- A small journal used in a robot's neck and head: five run in plastic bushes as pivots, two carry a rubber stop ring.
- Each is clamped against a flat wall by an M3 screw through its middle.
- Bush: bore 6 mm, 4 mm long in all, flange 12 mm across. It needs 0.5 mm of end play each way, as the walls are bent sheet, and must not slip off.
- Stop ring: bore 5.7 mm, 4 mm thick, held by its own grip at the outer end.
- Worst load: a 3.2 N m servo drives the stop ring at 24 mm radius, so 133 N, about 3 mm from the wall.
- Slow swinging motion, dry, no lubrication.
- 70 a year.

One size can do both jobs. The journal is 5.95 mm across, which leaves 0.05 mm in the bush, while the rubber ring stretches 0.25 mm and grips. Its length is the bush's 4 mm plus twice 0.5 mm, so 5 mm. A 9 mm collar, 1 mm thick, is wider than the bore and keeps bush or ring on.

The 3.2 mm bore clears the M3 screw. At the stop, 133 N × 3 mm = 400 N mm on a section modulus of 19 mm³ gives 21 MPa, so strength is no issue.

I choose stainless 303 because it turns cleanly and runs dry against plastic without rusting. The sleeve is turned from bar. A 0.3 mm chamfer at the wall end leads it into bush or ring.

The model, in CadQuery:

```python
"""Pivot sleeve. A screw clamps it to a wall at z = 0; a bush runs on it, or a rubber stop ring grips it, under the collar."""

import cadquery as cq

BUSH_L = 4
PIN_D = 5.95
IDLER_PLAY = 0.5
PIVOT_SLEEVE = (3.2, PIN_D, BUSH_L + 2 * IDLER_PLAY, 9, 1)  # bore, d, length, collar, t

BREAK = 0.3  # lead-in chamfers

bore, d, length, collar, t = PIVOT_SLEEVE
lead = min(BREAK, (d - bore) / 6)
sleeve = (
    cq.Workplane("XZ")
    .polyline([(bore / 2, 0), (d / 2 - lead, 0), (d / 2, lead), (d / 2, length), (collar / 2, length), (collar / 2, length + t), (bore / 2, length + t)])
    .close()
    .revolve(360, (0, 0), (0, 1))
)

result = sleeve
```
